The removable tap of a laboratory carboy needs a permanent fitting on the tank. Take as datum the middle of the face that the tap's inlet is clamped against, with y toward the tank and z up. The tank's flat wall, blow-moulded HDPE with a 21 mm hole, is at y 13. The inlet has a sealing bore of 14.2 mm from y -18.8 to -14, for an 11.5 x 1.5 mm O-ring that must stay on the tank side. From y -12.5 to 0 the inlet is six springy fingers, 15 mm inside and 18.4 mm outside, with 2.2 mm slits, one of them at the top and one at the bottom; they must be backed from inside, and the tap must not swivel. A nut, 28.6 mm x 12 threads an inch, reaches to y 8 and is tightened with 1 N m. The spout, 43 mm in front, is pulled down with 35 N. 20,000 a year carry water, ethanol or bleach.

Hot-plate welding to the tank calls for the same HDPE. The foot is 21 to 27 mm across, with a section modulus of 1,225 mm³; 35 N at 56 mm from it gives 1.6 MPa in the weld. The hot plate melts 0.8 mm off the foot, so it is moulded 2.3 mm high, to y 13.8, and stands 1.5 mm high once welded, with the wall at y 13. Moulded at 1.5 mm, it would leave the clamped face 0.8 mm too near the wall.

A nipple 13.9 mm across enters the sealing bore. Its groove has a floor of 11.8 mm, which leaves the 1.5 mm cord about 1.2 mm, a squeeze of 21%, and keeps the ring when the tap is off. Behind it the nipple grows to 14.9 mm and backs the fingers. Two keys, 1.9 mm wide, enter opposite slits and stop the swivel.

The 28.6 mm threaded part is 9 mm long, so the nut ends 1 mm short of the flange. The passage is 9.6 mm at the nipple's end.

Injection moulding with two slides forms all this. The slides part across the groove, where flash would make the ring leak. They must shut tight there, and any flash is trimmed off with a knife; tumbling would only bend it, because HDPE is tough.

The model, in OpenSCAD:

```openscad
// Outlet boss. Origin at the middle of the face that the inlet is clamped on.

$fn = 96;
eps = 0.01;

// the boss's bore; its weld foot, as moulded
OUTLET_D = 21;
FOOT_W = 3;
FOOT_H = 2.3; // the hot plate melts 0.8 off it
PORT_D = 9.6; // its sill lies 1 below the tank's inside floor
INLET_R = 9.2;
INLET_END = 43;
FINGER_L = 12.5;
FINGER_BORE = 15;
SLIT_W = 2.2;
NIPPLE_R = 6.95;
NIPPLE_L = 18.5;
NIPPLE_GROOVE_R = 5.9;
INLET_RING = [11.5, 1.5];
BOSS_D = 28.6;
BOSS_L = 9;
FLANGE_R = 20.5;
FLANGE_H = 2.5;
GLAND_Y = INLET_END - FINGER_L - 3;

// The points of an arc of radius r that rounds corner p between its neighbours a and b.
function fillet(a, p, b, r) =
    let (
        u = (a - p) / norm(a - p),
        v = (b - p) / norm(b - p),
        half = acos(u * v) / 2,
        centre = p + (u + v) / norm(u + v) * r / sin(half),
        start = p + u * r / tan(half) - centre,
        from = atan2(start[1], start[0]),
        sweep = (180 - 2 * half) * sign(cross(p - a, b - p)),
        steps = max(2, ceil(abs(sweep) * $fn / 360))
    )
    [for (i = [0:steps]) centre + r * [cos(from + sweep * i / steps), sin(from + sweep * i / steps)]];

function point(c) = [c[0], c[1]];

// A polygon from corners [x, y] or [x, y, fillet].
module rounded(corners) {
    n = len(corners);
    polygon([
        for (i = [0:n - 1])
            each len(corners[i]) > 2
                ? fillet(point(corners[(i + n - 1) % n]), point(corners[i]), point(corners[(i + 1) % n]), corners[i][2])
                : [corners[i]]
    ]);
}

// A solid of revolution about Y, from corners [radius, height] or [radius, height, fillet].
module turned(corners) {
    rotate([-90, 0, 0])
        rotate_extrude()
            rounded(corners);
}

// The two corners at the floor of an O-ring's groove.
function groove(radius, middle, ring) =
    [for (way = [-1, 1]) [radius, middle + way * 0.66 * ring[1], 0.3]];

// An upright blade through the inlet's axis that narrows a little to a round end.
module blade(width, ys, reach) {
    tip = width - (ys[1] - ys[0]) / 50;
    intersection() {
        linear_extrude(height = 2 * (reach + 1), center = true)
            rounded([[-tip / 2, ys[0], 0.8], [tip / 2, ys[0], 0.8], [width / 2, ys[1]], [-width / 2, ys[1]]]);
        translate([0, ys[0] - eps, 0])
            rotate([-90, 0, 0])
                cylinder(r = reach, h = ys[1] - ys[0] + 2 * eps);
    }
}

// The passage through nipple and boss.
module boss_bore() {
    back = BOSS_L + FLANGE_H + FOOT_H;
    turned([
        [0, -NIPPLE_L - eps], [PORT_D / 2, -NIPPLE_L - eps], [PORT_D / 2, -NIPPLE_L],
        [PORT_D / 2 + 0.2, 2.8, 1.5], [OUTLET_D / 2 - 0.15, 2.8, 1.5],
        [OUTLET_D / 2, back], [OUTLET_D / 2, back + eps], [0, back + eps]
    ]);
}

root = FINGER_BORE / 2 - 0.05;
step = 0.5 - FINGER_L;
crest = BOSS_D / 2;
foot = OUTLET_D / 2 + FOOT_W;
back = BOSS_L + FLANGE_H;
floor_corners = groove(NIPPLE_GROOVE_R, GLAND_Y - INLET_END, INLET_RING);
front = floor_corners[0];
rear = floor_corners[1];

difference() {
    union() {
        // The O-ring lies in a groove of the nipple, which keeps it when the spigot is off; the inlet's core could not release one
        // The nipple's root backs the inlet's fingers, so that they can't slip through the nut
        turned([
            [0, -NIPPLE_L], [NIPPLE_R - 0.6, -NIPPLE_L], [NIPPLE_R, 1 - NIPPLE_L],
            [NIPPLE_R, front[1]], front, rear, [NIPPLE_R, rear[1]],
            [NIPPLE_R, step - 1.5], [root - 0.05, step], [root, 0, 0.4],
            [crest - 0.8, 0.07], [crest, 0.8], [crest, BOSS_L, 0.7],
            [FLANGE_R - 0.1, BOSS_L + 0.2, 1], [FLANGE_R, back],
            [foot + 0.1, back, 0.5], [foot, back + FOOT_H], [0, back + FOOT_H]
        ]);
        // Two keys, which keep the spigot upright
        blade(SLIT_W - 0.3, [step + 0.5, 1], INLET_R - 0.2);
    }
    boss_bore();
}
```
